A robot's wrist swings in a fork. A gearbox carries and locates it on one side; you design the hollow pivot for the other. Measure z along the pivot axis from the wrist's middle.

- Wrist: 34 mm bore full of gear grease, face at z = 22, four M3 threads on a 44 mm circle.
- Fork: bored 52 mm from z = 23 to 36, then a 35 × 55 × 10 bearing, its outer ring pressed in at z = 36 to 46. The pivot goes in from outside.
- Inside runs a 10 mm shaft on two 10 × 19 × 5 bearings, at z = 21 to 26 and 45 to 50, with a 10 × 17 × 5 lip seal from z = 38. On its inner end sits a mitre gear, 21.4 mm across the teeth, which end at z = 11, with a 16 mm hub up to z = 20. The inner bearing takes its thrust, toward the outside.

A belt runs beyond z = 50 and must stay free of grease. Side load is 500 N, swinging ±140°. Volume: 1,500 a year.

Strength hardly matters: 500 N at 15 mm from the neck gives under 2 MPa. What counts is that the fork bearing and the shaft run true to each other. The part is turned from C45 bar, with the journal, the outer shaft-bearing seat and the seal seat cut in one chucking.

A 33.96 mm spigot centres it in the wrist, with an O-ring groove to hold the grease. The flange is 51 mm across, so it passes the 52 mm fork bore, and 4 mm thick for four M3 screws.

The gearbox already locates the wrist, so the 34.99 mm journal lets its bearing slide. Shoulder and circlip groove each stand 0.5 mm off the ring. Inside, the inner bearing rests on a shoulder at z = 26. The outer one has 0.2 mm of end play, so the two never clamp each other.

The part in build123d (millimetres):

```python
"""Trunnion."""

import math
from typing import NamedTuple
from build123d import *

Y = Vector(0, 1, 0)
Z = Vector(0, 0, 1)
ORIGIN = (0, 0, 0)
METRIC = {3: (0.5, 3.4, 5.5, 2.5, 6.5), 4: (0.7, 4.5, 7, 3, 8), 5: (0.8, 5.5, 8.5, 4, 10), 6: (1, 6.6, 10, 5, 11),
          8: (1.25, 9, 13, 6, 15), 10: (1.5, 11, 16, 8, 18), 12: (1.75, 13.5, 18, 10, 20), 16: (2, 18, 24, 14, 34)}
WASHERS = {4: (4.3, 9, 0.8), 5: (5.3, 10, 1), 6: (6.4, 12, 1.6), 8: (8.4, 16, 1.6)}  # ISO 7089: bore, outside, thickness


class Bolts(NamedTuple):
    """Like screws: thread, length, clamped thickness, the way to the driver, the seats of the heads, whether these lie on washers, and a fine pitch."""
    size: int
    length: float
    grip: float
    way: Vector
    points: list
    washers: bool = False
    fine: float = 0

    def moved(self, place):
        return self._replace(way=aim(place, self.way), points=[spot(place, p) for p in self.points])

    def within(self, place):
        return self.moved(place.inverse())

    @property
    def pitch(self):
        return self.fine or METRIC[self.size][0]

    @property
    def thread_depth(self):
        return self.length - self.grip + 2 * self.pitch

    @property
    def counterbore(self):
        return WASHERS[self.size][1] + 1 if self.washers else METRIC[self.size][4]

    @property
    def seats(self):
        """The same pattern under the washers, if it has any."""
        t = WASHERS[self.size][2] if self.washers else 0
        return self._replace(grip=self.grip - t, points=[Vector(p) - self.way * t for p in self.points])

    @property
    def mouths(self):
        return [Vector(p) - self.way * self.grip for p in self.points]


class Bore(NamedTuple):
    """A stepped bore: the middle of its mouth, the way out, and (diameter, depth) of each step."""
    at: tuple
    way: Vector
    steps: list


def spot(place, point):
    return (place * Pos(*point)).position


def aim(place, way):
    return spot(place, way) - place.position


def polar(radius, angle):
    return radius * math.cos(math.radians(angle)), radius * math.sin(math.radians(angle))


def top(z):
    return Plane.XY.offset(z)


def axial(at, way):
    return Plane(Vector(at), z_dir=way)


def on(plane, points):
    return [plane.from_local_coords(tuple(p[:2])) for p in points]


def ring(plane, circle, count, start=0, centre=(0, 0), only=None):
    places = [polar(circle / 2, start + 360 * k / count) for k in only or range(count)]
    return on(plane, [(centre[0] + u, centre[1] + v) for u, v in places])


def box(u0, u1, v0, v1, radius=0):
    return [(u0, v0, radius), (u1, v0, radius), (u1, v1, radius), (u0, v1, radius)]


LEAD_IN = 0.5
FIT = 0.04
SLIDING = 0.01
THIN_GLAND = (1.5, 2.7)
BEARING_6800 = (10, 19, 5)
BEARING_6907 = (35, 55, 10)
BEARING_FLOAT, END_PLAY = 0.5, 0.2  # axial room of the sliding ring where a reducer locates the link, and end play of the cross shaft
CROSS_SEAT_R = (BEARING_6800[1] + SLIDING) / 2
FORE_HALF_W = 50
WRIST_HALF = 22
GEAR_ROOM = Bore((0, WRIST_HALF, 0), Y, [(34, 37.5)])
CROSS_SEAL = (10, 17, 5)
TRUNNION_SCREWS = Bolts(3, 10, 4, Z, ring(top(WRIST_HALF + 4), 44, 4, 45))
MITRE_BACK = 20
SHIM_T = 1
CROSS_BEARINGS, BEARING_FROM = (MITRE_BACK + SHIM_T, FORE_HALF_W - 5), 36


def corners(points):
    """Each corner (u, v, radius) as the place where its round starts, its middle and its end. A negative radius is a chamfer."""
    out = []
    for before, here, after in zip([points[-1], *points], points, [*points[1:], points[0]]):
        at, radius = Vector(*here[:2]), here[2] if len(here) > 2 else 0
        a, b = (Vector(*before[:2]) - at).normalized(), (Vector(*after[:2]) - at).normalized()
        half = math.acos(max(-1, min(1, a.dot(b)))) / 2
        back = radius / math.tan(half) if radius > 0 else -radius
        middle = at + (a + b).normalized() * (radius / math.sin(half) - radius) if radius > 0 else None
        out.append((at + a * back, middle, at + b * back))
    return out


def anticlockwise(points):
    area = sum(a[0] * b[1] - b[0] * a[1] for a, b in zip(points, [*points[1:], points[0]]))
    return list(points) if area > 0 else list(points)[::-1]


def sketch(points, plane=Plane.XY):
    """A face with straight sides and rounded or chamfered corners."""
    turns, edges = corners(anticlockwise(points)), []
    for (start, middle, end), (following, _, _) in zip(turns, [*turns[1:], turns[0]]):
        if middle is not None:
            edges.append(Edge.make_three_point_arc(start, middle, end))
        elif (end - start).length > 1e-6:
            edges.append(Edge.make_line(start, end))
        if (following - end).length > 1e-6:
            edges.append(Edge.make_line(end, following))
    return Face(Wire(edges)).moved(Location(plane))


def turned(profile, at=ORIGIN, way=Z, mode=Mode.ADD):
    """Revolves (radius, height) corners about an axis."""
    across = axial(at, way).x_dir
    revolve(sketch(profile, Plane(Vector(at), across, across.cross(way))), Axis(Vector(at), way), mode=mode)


def tube(bore, outside, start, end, edge=0):
    return box(bore / 2, outside / 2, start, end, -edge)


def holes(profile, points, way):
    cutter = Solid.revolve(sketch(profile, Plane.XZ), 360, Axis.Z)
    add([cutter.moved(Location(axial(p, way))) for p in points], mode=Mode.SUBTRACT)


def clearance(bolts, sink=0):
    """Cuts the screws' through holes, under counterbores that reach sink above the seats."""
    r, wide, seats = METRIC[bolts.size][1] / 2, bolts.counterbore / 2, bolts.seats
    head = [(wide, 0), (wide, sink), (0, sink)] if sink else [(0, 0)]
    holes([(0, -seats.grip), (r, -seats.grip), (r, 0), *head], seats.points, seats.way)


JOURNAL_FROM, JOURNAL_TO = BEARING_FROM - BEARING_FLOAT, BEARING_FROM + BEARING_6907[2] + BEARING_FLOAT
CLIP_GROOVE = (33, JOURNAL_TO, JOURNAL_TO + 1.6)  # DIN 471 for a 35 mm shaft
JOURNAL_R = (BEARING_6907[0] - SLIDING) / 2
OUTER_SEAT_FROM = CROSS_BEARINGS[1] - END_PLAY  # the inner cross bearing takes the mitre gear's thrust
SPIGOT_D, SPIGOT_FROM, TRUNNION_RING_Z, CROSS_SEAL_FROM = GEAR_ROOM.steps[0][0], WRIST_HALF - 8, WRIST_HALF - 4.5, 38
TRUNNION_GROOVE = (SPIGOT_D - 2 * THIN_GLAND[0], TRUNNION_RING_Z - THIN_GLAND[1] / 2, TRUNNION_RING_Z + THIN_GLAND[1] / 2)
TRUNNION_PROFILE = [(CROSS_SEAT_R, SPIGOT_FROM, -LEAD_IN), ((SPIGOT_D - FIT) / 2, SPIGOT_FROM, -LEAD_IN), ((SPIGOT_D - FIT) / 2, WRIST_HALF), (25.5, WRIST_HALF), (25.5, WRIST_HALF + 4),
                    (19, WRIST_HALF + 4), (19, JOURNAL_FROM), (JOURNAL_R, JOURNAL_FROM), (JOURNAL_R, FORE_HALF_W, -LEAD_IN), (CROSS_SEAT_R, FORE_HALF_W, -LEAD_IN),
                    (CROSS_SEAT_R, OUTER_SEAT_FROM), (CROSS_SEAL[1] / 2, OUTER_SEAT_FROM, -0.3), (CROSS_SEAL[1] / 2, CROSS_SEAL_FROM), (7.5, CROSS_SEAL_FROM),
                    (7.5, CROSS_BEARINGS[0] + 7), (8, CROSS_BEARINGS[0] + 7), (8, CROSS_BEARINGS[0] + 5), (CROSS_SEAT_R, CROSS_BEARINGS[0] + 5)]

with BuildPart() as trunnion:
    turned(TRUNNION_PROFILE)
    turned(tube(CLIP_GROOVE[0], 40, *CLIP_GROOVE[1:]), mode=Mode.SUBTRACT)
    turned(tube(TRUNNION_GROOVE[0], SPIGOT_D, *TRUNNION_GROOVE[1:]), mode=Mode.SUBTRACT)
    clearance(TRUNNION_SCREWS)

result = trunnion.part
```
